Four of these hang a petrol generator set of 9.5 kg under a drone's frame, one at each corner of a 236 x 126 mm rectangle.

- Above: the flat underside of the frame, from which an M6 stud projects 10 mm
- Below: a rubber mount's flat 32 mm square cup, 78 mm under the frame, with an M6 bolt that reaches 14 mm up past it
- Load on each: 70 N downward in a heavy landing, 23 N sideways at the lower end
- Constant engine vibration, which must not work the joints loose
- Warm air, fuel and spray mist
- Yearly need: 400

Vibration decides the diameter. Sideways load puts 23 N × 78 mm = 1.8 N m on the upper joint, and if the face there opened, the M6 stud would bend with every turn of the engine. On an 18 mm face with a 6 mm hole, about 0.8 kN of clamping keeps it shut; a tightened M6 thread gives several times that.

The post is therefore a plain 18 mm round of 6061-T6, 78 mm long. It is cut from drawn bar, so only the ends are machined: faced square, chamfered by 0.5 mm and tapped M6.

Both threads are 16 mm deep. That takes the 14 mm of bolt from below with 2 mm to spare, and as the ends are alike the post can't be fitted upside down.

CAD program (FreeCAD, mm):

```python
"""Engine post."""

import FreeCAD as App
import Part
from FreeCAD import Vector

PITCH = {3: 0.5, 4: 0.7, 5: 0.8, 6: 1, 8: 1.25}
LEAD_IN = 0.5
ARM_Z = 430
PLATE, FRAME_GAP = 2, 60
BELLY_Z = ARM_Z - FRAME_GAP / 2 - PLATE
ENGINE_Z = 303
POST_D = 18
BAR_T = 8
ISOLATOR_T = 6
CUP_T = 3
POST_Z = ENGINE_Z + BAR_T + ISOLATOR_T + CUP_T


def bore(diameter, depth):
    return Part.makeCylinder(diameter / 2, depth, Vector(0, 0, -depth))


def tapped(size, depth):
    thread = bore(size, depth)
    drill = bore(size - PITCH[size], depth + 3 * PITCH[size])
    return thread.fuse(drill).removeSplitter()


POST_L = BELLY_Z - POST_Z


def make_engine_post():
    post = Part.makeCylinder(POST_D / 2, POST_L)
    rims = [e for e in post.Edges if isinstance(e.Curve, Part.Circle)]
    post = post.makeChamfer(LEAD_IN, rims)
    hole = tapped(6, 16)
    top = hole.translated(Vector(0, 0, POST_L))
    bottom = hole.rotated(Vector(0, 0, 0), Vector(1, 0, 0), 180)
    return post.cut(top).cut(bottom)


result = make_engine_post()
Part.show(result)
```
